The face of a robot's head is a thin moulded ABS shell, and this part joins it from inside to the head's metal frame. All places are measured from the head's centre. The shell's inner face is a sphere of 118.5 mm radius. The frame is an upright 2 mm plate whose front lies 55 mm ahead, with 3.4 mm holes for 2.9 mm tapping screws driven from behind: two at 25 mm to each side and 34 mm down, one in the middle and 24 mm up. Round light boards, 50 mm across, sit behind the eyes with their centres 38 mm to each side and 11 mm up, and the mouth's flange begins 45 mm down. A guest may push the face with 30 N. It takes 100 of them to supply a year's robots.

The free ground nearest to the frame's holes is the strip between the eyes and the band between eyes and mouth. A T-shaped pad fits both. Its stem is 14 mm wide and stays about 8 mm clear of the light boards; its bar is 80 x 14 mm and ends 41 mm down, above the mouth's flange. The pad is 3.9 mm thick and follows the sphere with 0.1 mm left for glue, so no screw shows in the face.

Three 10 mm posts run straight back to the frame, about 56 mm long at the bar and 61 mm at the top of the stem. Set in a triangle, they keep the face from rocking when it is pushed. Each has a 2.3 mm pilot, 10 mm deep, for its tapping screw.

Sintered PA12 makes the curved pad and the posts in one piece, with no tool to pay for at this number. It is hidden, so it stays unpainted.

The part in build123d (millimetres):

```python
"""Face bracket. A T that is bonded in behind the nose, with three posts back to the head frame."""

from build123d import *

DOWN = (0, 0, -1)
FRONT = (0, -1, 0)
LEFT = (1, 0, 0)
PILOT = {2.2: 1.7, 2.9: 2.3}  # pilot hole by tapping screw
FAR = 2000
BOND = 0.1
HEAD_R = 121
HEAD_WALL = 2.5
FRAME_Y = -55
FACE_BOSSES = ((-25, -34), (25, -34), (0, 24))


def rod(at, way, d, length):
    return Solid.make_cylinder(d / 2, length, Plane(at, z_dir=way))


def bosses(spots, way, d, length):
    add([rod(at, way, d, length) for at in spots])


def bores(spots, way, d, depth):
    add([rod(at, way, d, depth) for at in spots], mode=Mode.SUBTRACT)


def slab(x=(-FAR, FAR), y=(-FAR, FAR), z=(-FAR, FAR)):
    """A block between limits; a single number is a width about the middle."""
    spans = [sorted(s) if isinstance(s, tuple) else (-s / 2, s / 2) for s in (x, y, z)]
    return Solid.make_box(*(b - a for a, b in spans), Plane(tuple(a for a, b in spans)))


def ball(r):
    """A sphere about the head's centre, with its poles to left and right and its seam underneath."""
    return Solid.make_sphere(r, Plane((0, 0, 0), DOWN, LEFT), angle1=-90, angle2=90)


low, high = FACE_BOSSES[0][1], FACE_BOSSES[-1][1]
with BuildPart() as bracket:
    add([slab(14, (-HEAD_R, FRAME_Y), (low, high + 7)), slab(80, (-HEAD_R, FRAME_Y), (low - 7, low + 7))])
    add(ball(HEAD_R - HEAD_WALL - 4), mode=Mode.SUBTRACT)
    bosses([(x, FRAME_Y, z) for x, z in FACE_BOSSES], FRONT, 10, HEAD_R)
    add(ball(HEAD_R - HEAD_WALL - BOND), mode=Mode.INTERSECT)
    bores([(x, FRAME_Y, z) for x, z in FACE_BOSSES], FRONT, PILOT[2.9], 10)

result = bracket.part
```
